Coolant leaves a port in a cold plate upwards and must turn into a horizontal hose under a low cover. Heights are from the port's lower end: a 6.6 mm guide runs to 1.9, an 8.9 gland to 3.9 and an 11.4 well to 5.4. The O-ring has a 6.5 bore and 1.5 cord. A fixed fork, 28.6 across with an 8.8 slot, lies from 5.6 to 7.1 and holds the part down while it swivels. The hose has a 6 bore and 11 outside, and is crimped under a steel ferrule 11.4 across flats and 12.8 long, which must stay clear of a circuit board whose top is at 6.6. The cover's ceiling is at 18.4, and is slotted through over each elbow and ferrule. Coolant is 25% glycol at up to 51 °C and 5 bar, 15 at proof. Make 80,000 a year.

PPSU stands hot glycol and stays tough under a crimp, and at this volume it is moulded with core slides for the two passages. These taper from 4.2 at the open ends so that the cores draw out.

The 6.5 stem fills the O-ring and runs in the guide. An 11 flange, 1.5 thick, sits in the well under the fork, with 0.2 of play so that it can turn. The 8.4 column passes the fork's slot.

The hose axis lies 12.7 up: 6.6 for the board, 5.7 for half the ferrule and 0.4 clear. The 11 shoulder then tops out at 18.2 and the ferrule at 18.4, level with the cover's ceiling, so they need its slots. The fork stands higher than the board, though: the ferrule's underside, at 7.0, is 0.1 below the top of a fork 1.5 thick, and fouls its rounded tips once the elbow swivels some 13° out of the slot. So the fork's designer is asked to bring it down to 1.2 thick, with its underside still at 5.6, and the ferrule is crimped with a flat underneath; it then clears the fork's top, at 6.8, by 0.2. The ribs beside the column are drawn to suit, 0.5 above the thinner fork.

Three barbs, 7.2 on a 6.5 root, hold the hose. The root has a 1 mm fillet at the shoulder, where a sharp corner could crack when the hose pulls sideways. The stem's corner under the flange has a radius of only 0.2, as a 1 mm fillet there would take a corner of the O-ring's gland. A flat 0.6 deep on the flange takes the gate, so its vestige cannot rub the well. Thin ribs brace the column and the shoulder.

The part in FreeCAD (millimetres):

```python
"""Elbow. The port's lower end is at z = 9.4 (Z_CEILING), not at 0."""

import FreeCAD as App
import Part
from FreeCAD import Vector

Z_FACE = 4
Z_BOARD = 15
Z_HOSE = 22.1
BASE_T = 2.5
PLINTH_H = 0.3
FIN_H = 2.6
Z_LAND = Z_FACE + BASE_T
Z_ROOT = Z_LAND + PLINTH_H
Z_CEILING = Z_ROOT + FIN_H
Z_FLANGE = 13.3
RETAINER_T = 1.2  # the fork's thickness, as asked of its designer: it lets the ferrule swivel over the fork
HOSE_BORE = 6
BARB_L = 13
BARB_ROOT, BARB_CREST, BARB_PITCH, BARB_LAND, BORE = 6.5, 7.2, 3.6, 1.4, 4
ELBOW_D, COLLAR_D, COLLAR_T, REACH, STEM_D = 8.4, 11, 1.4, 8, 6.5
GATE_FLAT = 0.6  # on the flange: it keeps the gate's vestige off the port's wall
PLAY = 0.2  # between the flange and the fork over it


def prism(points, direction):
    """A flat polygon, extruded."""
    return Part.Face(Part.makePolygon(points + points[:1])).extrude(direction)


def turned(profile):
    """A solid of revolution about z, from (diameter, z) pairs."""
    points = [Vector(d / 2, 0, z) for d, z in profile]
    face = Part.Face(Part.makePolygon(points + points[:1]))
    return face.revolve(Vector(0, 0, 0), Vector(0, 0, 1), 360)


def circles(shape, diameter, centre):
    """The circular edges of that diameter about that centre."""
    return [e for e in shape.Edges
            if isinstance(e.Curve, Part.Circle)
            and abs(e.Curve.Radius - diameter / 2) < 0.01
            and e.Curve.Center.distanceToPoint(centre) < 0.01]


BARB = [(BARB_ROOT, 0)] + [(d, k * BARB_PITCH - BARB_L - back) for k in (3, 2, 1)
                           for d, back in ((BARB_ROOT, 0), (BARB_CREST, 0), (BARB_CREST, 0.3), (BARB_ROOT, BARB_PITCH - BARB_LAND))] + [(HOSE_BORE, -BARB_L)]
BARB_SEAT = App.Placement(Vector(0, REACH, Z_HOSE), App.Rotation(Vector(1, 0, 0), 90))


def elbow_cores():
    """The passage: up the stem, and out along the barb."""
    stem = Part.makeCone((BORE + 0.2) / 2, (BORE - 0.1) / 2, Z_HOSE + BORE / 2 - Z_CEILING,
                         Vector(0, 0, Z_CEILING))
    barb = Part.makeCone((BORE + 0.2) / 2, (BORE - 0.2) / 2, BARB_L + REACH,
                         Vector(0, REACH + BARB_L, Z_HOSE), Vector(0, -1, 0))
    return stem, barb


top, flange = Z_HOSE + ELBOW_D / 2 + 0.3, Z_BOARD - PLAY

# stem, flange and elbow
part = turned([(0, Z_CEILING), (STEM_D - 0.4, Z_CEILING), (STEM_D, Z_CEILING + 0.5), (STEM_D, Z_FLANGE), (COLLAR_D, Z_FLANGE), (COLLAR_D, flange),
               (ELBOW_D, flange), (ELBOW_D, top), (0, top)])
part = part.makeFillet(2, circles(part, ELBOW_D, Vector(0, 0, top)))
gate = Part.makeBox(2 * COLLAR_D, COLLAR_D, 2 * top,
                    Vector(-COLLAR_D, GATE_FLAT - 1.5 * COLLAR_D, 0))
part = part.cut(gate)

# barb and its collar
barb = turned([(0, REACH), (ELBOW_D - 0.8, REACH), (ELBOW_D - 0.8, COLLAR_T), (COLLAR_D, COLLAR_T), (COLLAR_D, 0), *BARB, (0, -BARB_L)])
barb.Placement = BARB_SEAT
part = part.fuse(barb)

# root of the barb, at the shoulder
part = part.makeFillet(1, circles(part, BARB_ROOT, Vector(0, REACH, Z_HOSE)))

# corner of the stem, under the flange: small, to leave the O-ring its gland
part = part.makeFillet(0.2, circles(part, STEM_D, Vector(0, 0, Z_FLANGE)))

# ribs
rib = prism([
    Vector(-0.5, 1, Z_HOSE),
    Vector(-0.5, REACH - 0.5, Z_HOSE),
    Vector(-0.5, REACH - 0.5, Z_HOSE + 5.3),
    Vector(-0.5, 1, top - 0.2),
], Vector(1, 0, 0))
wings = prism([
    Vector(ELBOW_D / 2 + 0.8, 0.5, Z_BOARD + RETAINER_T + 0.5),
    Vector(ELBOW_D / 2 + 0.5, 0.5, top - 0.2),
    Vector(-ELBOW_D / 2 - 0.5, 0.5, top - 0.2),
    Vector(-ELBOW_D / 2 - 0.8, 0.5, Z_BOARD + RETAINER_T + 0.5),
], Vector(0, -1, 0))
corners = [e for e in wings.Edges
           if all(abs(v.Z - (top - 0.2)) < 0.01 for v in e.Vertexes)
           and abs(e.Vertexes[0].X - e.Vertexes[1].X) < 0.01]
wings = wings.makeFillet(1.5, corners)
part = part.fuse(rib).fuse(wings)

for core in elbow_cores():
    part = part.cut(core)

result = part.removeSplitter()
Part.show(result)
```
